Please design the axle of a small nose roller on an underwater cleaner. The roller is 18 mm wide, with a bore of 4.25 mm at its middle that widens toward both ends. It runs in a fork that is 24.8 mm over its cheeks at the pin. The cheeks are 2.9 mm thick there and have 4.2 mm holes in line. Take one cheek's outer face as datum.

The pin may turn or stand still, but it must not walk out. Once the fork is out of the machine, the owner must be able to take the pin out sideways with pliers. The fork swings inside a round niche, so nothing may stand more than 4 mm beyond either cheek.

Out of the water, the whole loaded machine, its basket still full of water, can rest on the roller: 51 N. Chlorinated water and sand all summer. Quantity: 50,000 a year.

With 4.2 mm holes the pin is 4 mm in diameter. The roller bears at its middle, so 51 N over 21.9 mm between the cheeks' middles gives 51 × 21.9 / 4 = 279 N·mm, or 44 N/mm² in bending. Stainless 316 carries that several times over and stands the chlorine.

One end has a 6.5 mm head, 1.5 mm thick. The other has a groove, 3.2 mm across at its bottom, for a standard 0.6 mm retaining clip that pliers pull off. From head to groove is 25.4 mm, so the fork keeps about 0.6 mm of play and isn't pinched. The tip ends 2.8 mm beyond the cheek, within the 4 mm allowed, and is chamfered to find the holes.

At this number the pin is cold headed from wire in one blow, and the groove is rolled, so nothing is cut away. Tumbling and passivating finish it.

The model, in FreeCAD:

```python
"""Roller pin. Its head stands on z = 0."""

import FreeCAD as App
import Part
from FreeCAD import Vector

GAP = 0.3
ROLLER_W = 18
FORK_CHEEK = 3.3
FORK_HALF = ROLLER_W / 2 + GAP + FORK_CHEEK
ROLLER_PIN, PIN_HEAD, PIN_HEAD_T, PIN_GROOVE, PIN_END, CLIP_T = 4, 6.5, 1.5, 3.2, 2.2, 0.6  # groove for a DIN 6799 clip
PIN_GRIP = 2 * FORK_HALF + 0.2

r, head, groove = ROLLER_PIN / 2, PIN_HEAD / 2, -PIN_GRIP - CLIP_T - 0.05
points = [(0, -PIN_GRIP - PIN_END), (r - 0.3, -PIN_GRIP - PIN_END), (r, 0.3 - PIN_GRIP - PIN_END), (r, groove), (PIN_GROOVE / 2, groove),
          (PIN_GROOVE / 2, -PIN_GRIP), (r, -PIN_GRIP), (r, 0), (head, 0), (head, PIN_HEAD_T - 0.3), (head - 0.3, PIN_HEAD_T), (0, PIN_HEAD_T)]
profile = Part.Face(Part.makePolygon([Vector(x, 0, z) for x, z in points + points[:1]]))
pin = profile.revolve(Vector(0, 0, 0), Vector(0, 0, 1), 360)

result = pin
Part.show(result)
```
